We need the plate that holds each end of the rear axle on a child's balance bike: two a bike, 60,000 a year, preferably one piece for both sides.

All sizes are from the axle's centre, seen from the side. The axle is 8 mm and must come out rearward with its nuts only slackened. The nut bears on a 16 mm washer, whose 4 mm wide hook reaches 3 mm inward, 15 mm above the axle, to keep the wheel if the nut works loose. Two steel stays with flat ends, 24.4 mm wide, join the inner face. The upper one's end is 10 mm ahead and 23.5 mm up and runs forward and up at 23°; the lower one's is 18 mm ahead and 2.5 mm down, rising at 10.5°. Each needs 10 mm of lap. A kerb puts 250 N on each plate. Used outdoors.

A flat plate with no bends or countersinks serves left and right alike, so one blanking die makes all 60,000. It is 3 mm S235, which welds to the stays; the axle bears on it with 250 N / (3 x 8 mm) = about 10 MPa.

The outline follows the joints. Its front edges stand square to the two stays and reach 10 mm over each flat end, so the welds have straight edges to follow. The axle slot is 8.4 mm wide, ends in a round and opens to the rear, 12 mm behind the axle.

A 6 mm hole 15 mm above the axle takes the washer's 4 mm hook with some play. It leaves 7.8 mm of plate down to the slot. The rear corners have radii of 8 and 12 mm, and the blank is tumbled to take off the burr before it is welded and painted.

The part in CadQuery (millimetres):

```python
"""Dropout."""

import math
import cadquery as cq

STAY_D = 16
STAY_WALL = 1.2
UPPER_STAY_END = (-10, 23.5)
UPPER_STAY_SLOPE = 23
LOWER_STAY_END = (-18, -2.5)
LOWER_STAY_SLOPE = 10.5
DROPOUT_T, DROPOUT_TAIL, DROPOUT_R = 3, 12, 12
STAY_LAP = 10
AXLE_SLOT_W, HOOK_HOLE_D, HOOK_Z = 8.4, 6, 15


def flat_width(d, wall):
    return math.pi * (d - wall) / 2 + wall


def dropout_outline():
    """It reaches over both stays' ends, and its front edges stand square to them."""
    def corner(end, slope, ahead, side):
        a = math.radians(slope)
        u, v = -ahead, side * flat_width(STAY_D, STAY_WALL) / 2
        return (end[0] + u * math.cos(a) + v * math.sin(a), end[1] - u * math.sin(a) + v * math.cos(a))

    upper, lower = (UPPER_STAY_END, UPPER_STAY_SLOPE), (LOWER_STAY_END, LOWER_STAY_SLOPE)
    slot, heel = AXLE_SLOT_W / 2, corner(*lower, 0, -1)
    return [(*corner(*upper, STAY_LAP, 1), 2), corner(*upper, STAY_LAP, -1), corner(*lower, STAY_LAP, 1), (*corner(*lower, STAY_LAP, -1), 2), heel,
            (DROPOUT_TAIL, heel[1], 8), (DROPOUT_TAIL, -slot, 1), (-slot, -slot, slot - 0.1), (-slot, slot, slot - 0.1), (DROPOUT_TAIL, slot, 1), (DROPOUT_TAIL, 27, DROPOUT_R)]


points = dropout_outline()
plate = cq.Workplane("XY").polyline([p[:2] for p in points]).close().extrude(DROPOUT_T)
for u, v, *radius in points:
    if radius:
        plate = plate.edges(cq.selectors.NearestToPointSelector((u, v, DROPOUT_T / 2))).fillet(radius[0])

result = plate.faces(">Z").workplane(origin=(0, HOOK_Z, DROPOUT_T)).hole(HOOK_HOLE_D)
```
